- Job: carry a brittle ceramic sputtering disc in a vacuum gun, and pass its heat and current into the gun's seat.
- Datum: centre of the face on the seat, z = 0.
- Seat: flat, water-cooled from behind, in a bore of 51.0 mm at the least. It needs a face flat within 0.1 mm and Ra 0.8 µm or finer.
- Ceramic disc: 50.8 mm diameter, on the same axis. Both rims are pushed against the same stop pins during soldering, so they must match.
- Indium solder: starts at z = 2.925 mm and is trimmed to 25.3 mm radius.
- Load: 60 W over the face, and 0.17 A DC.
- The ceramic grows 10 ppm/K; the solder tolerates a partner of up to about 20 ppm/K.
- Magnets behind the seat must act through the part.
- Environment: 1e-7 mbar, up to 120 °C in use, 180 °C while soldering.
- Quantity: 200 a year.

Heat, current, magnets and vacuum together point to oxygen-free copper. It is non-magnetic, holds no zinc to evaporate, and grows 17 ppm/K, within what the solder tolerates. At 60 W over 20.3 cm² it drops only 29,600 W/m² × 0.002925 m / 390 W/mK = 0.2 K.

The shape is a solid disc, 50.8 mm across to match the ceramic and 2.925 mm thick. Heated by 100 K it grows 0.09 mm, so it stays free in a 51.0 mm bore. I leave out holes and recesses: they would trap gas and take contact area from the seat.

It is turned from bar, with seat face and rim cut in one chucking so that they are square to each other. A second set-up faces it to thickness.

The seat edge has a 0.2 mm chamfer, because a burr there would hold the plate off its cooling. The solder edge has 0.1 mm, which ends the flat face at 25.3 mm radius, exactly where the indium is trimmed.

The part in CadQuery (millimetres):

```python
"""Backing plate. Turned copper: seat face at z = 0, bond face on top."""

import cadquery as cq

DIAMETER = 50.8  # fits a 2-inch gun seat
HEIGHT = 6.35  # 1/4 inch, from the gun seat to its clamp ring
DISC_T = 3.175  # 1/8 inch
BOND_T = 0.25
PLATE_T = HEIGHT - DISC_T - BOND_T
EDGE_BREAK = 0.2  # round the sputter face and the seat face
SEAM_BREAK = 0.1  # on both sides of the seam

plate = (
    cq.Workplane("XY")
    .circle(DIAMETER / 2)
    .extrude(PLATE_T)  # solid, with a plain back for a clamped gun
    .faces("<Z")
    .edges()
    .chamfer(EDGE_BREAK)
    .faces(">Z")
    .edges()
    .chamfer(SEAM_BREAK)
)

result = plate
```
